- Drives the rubber belt of one track unit on a toy crawler, and carries the unit's frame on its hub.
- Datum: the belt's middle plane on the wheel axis; plus is outboard, in mm.
- Vehicle hub: hexagon, corners R0.6, from −15.9, where it is 7 across flats, to −6.2, where its draft leaves 6.8. A centre screw from outside, 2.6 tapping or M2.5 with a head 5 across, clamps the sprocket on it, head seat at −4.0.
- Belt: 2 thick, lug pitch 8.96, wrapped over 53°. Two rows of inner lugs, from 9 to 13.4 each side of the middle, 3.4 wide and 2.8 high.
- Speed ratio: about 152 of belt a turn.
- Two frame plates with 12.2 bores, inner faces at ±14.2, rock on it and don't turn with it. Round the bores, bosses 15.6 across reach in to ±9.
- Torque: 0.32 N m at stall. Sand and water get in, and nobody oils it.
- 240,000 a year.

A turn of 152 mm at a pitch of 8.96 mm gives 17 lugs. The belt bends about the middle of its 2 mm thickness, so the drum's radius is 23.2 mm.

The sprocket is also the bearing for both plates and runs unoiled, so I choose acetal. Its journals are 12 mm across, with 0.2 mm of play.

Instead of teeth the rim has slots, from 8.6 mm outward to each end face, and the lugs drop in from outside. The plain drum between them carries the belt. About 2.5 lugs a row are in mesh, so 0.32 N m at 24.2 mm puts under 3 N on each. The slots widen outward, and sand can fall through them.

Rim and web are 2 mm thick. The mould parts in the web's middle and opens along the axis, which also draws the slots. A hexagon socket of 7.1 mm ends at a 2.2 mm floor, which the screw clamps against the hub.

The model, in CadQuery:

```python
"""Sprocket."""

from math import cos, radians, sin, sqrt, tan
import cadquery as cq

DRAFT = 0.6
CLEAR = 2.8
TRACK_X = 96
DRIVE_LUG_X = (9, 13.4)
SPROCKET_R, SPROCKET_TEETH, SPROCKET_HALF, JOURNAL_D = 23.2, 17, 13.7, 12
SPROCKET_WALL = 2
PLATE_HUB = 9
HUB_AF, HUB_CORNER, HUB_SEAT, HUB_END = 7, 0.6, 80.1, 89.8  # the wheel hexagon


def polar(r, angle, centre=(0, 0)):
    return centre[0] + r * cos(radians(angle)), centre[1] + r * sin(radians(angle))


def slope(length, angle=DRAFT):
    return abs(length) * tan(radians(angle))


half, seat, floor, lean = SPROCKET_HALF, HUB_SEAT - TRACK_X, HUB_END - TRACK_X, slope(SPROCKET_HALF)
j, shoulder, rim, web = JOURNAL_D / 2, PLATE_HUB - 0.2, SPROCKET_R - SPROCKET_WALL, SPROCKET_WALL / 2

# half section: (place along the axis, radius)
section = [
    (seat, 0), (seat, j - 0.4), (seat + 0.4, j - 0.08), (-shoulder, j), (-shoulder, 7),
    (-web, 7.1), (-web, rim), (-half, rim + lean), (-half, SPROCKET_R - lean), (0, SPROCKET_R),
    (half, SPROCKET_R - lean), (half, rim + lean), (web, rim), (web, 7.1),
    (shoulder, 7), (shoulder, j), (17.6, j - 0.1), (18, j - 0.5), (18, 0),
]
profile = (
    cq.Sketch()
    .polygon([*section, section[0]])
    .vertices(cq.selectors.BoxSelector((-web - 0.1, 7, -1), (web + 0.1, rim + 0.1, 1)))
    .fillet(web)
    .reset()
    .vertices(cq.selectors.BoxSelector((-shoulder - 0.1, j - 0.05, -1), (shoulder + 0.1, j + 0.05, 1)))
    .fillet(0.4)
    .reset()
)
sprocket = cq.Workplane("XY").placeSketch(profile).revolve(360, (0, 0, 0), (1, 0, 0))

# the belt's lugs enter from outside
notch = (
    cq.Workplane("YZ", origin=(-half, 0, 0))
    .polyline([(-1.9, rim - 1), (1.9, rim - 1), (2.4, SPROCKET_R + 1), (-2.4, SPROCKET_R + 1)])
    .close()
    .extrude(half - (DRIVE_LUG_X[0] - 0.4), taper=DRAFT)
)
for tool in (notch, notch.mirror("YZ")):
    for k in range(SPROCKET_TEETH):
        sprocket = sprocket.cut(tool.rotate((0, 0, 0), (1, 0, 0), 360 * k / SPROCKET_TEETH))

# the hexagon pocket narrows toward its floor
hexagon = (
    cq.Sketch()
    .polygon([polar((HUB_AF + 0.1) / sqrt(3), 60 * (k % 6)) for k in range(7)])
    .vertices()
    .fillet(HUB_CORNER)
    .reset()
)
pocket = cq.Workplane("YZ", origin=(seat, 0, 0)).placeSketch(hexagon).extrude(floor - seat, taper=DRAFT)
sprocket = sprocket.cut(pocket)

# a cored bore with draft, then the screw's clearance hole, each with a lead-in
lead, ledge = 0.3, floor + 2.2
r, taper = 7.4 / 2, slope(18 - ledge) / 2
bore = (
    cq.Workplane("XY")
    .polyline([
        (18, 0), (18, r + taper + lead), (18 - lead, r + taper), (ledge, r - taper),
        (ledge, CLEAR / 2 + lead), (ledge - lead, CLEAR / 2), (floor, CLEAR / 2), (floor, 0),
    ])
    .close()
    .revolve(360, (0, 0, 0), (1, 0, 0))
)
sprocket = sprocket.cut(bore)

result = sprocket
```
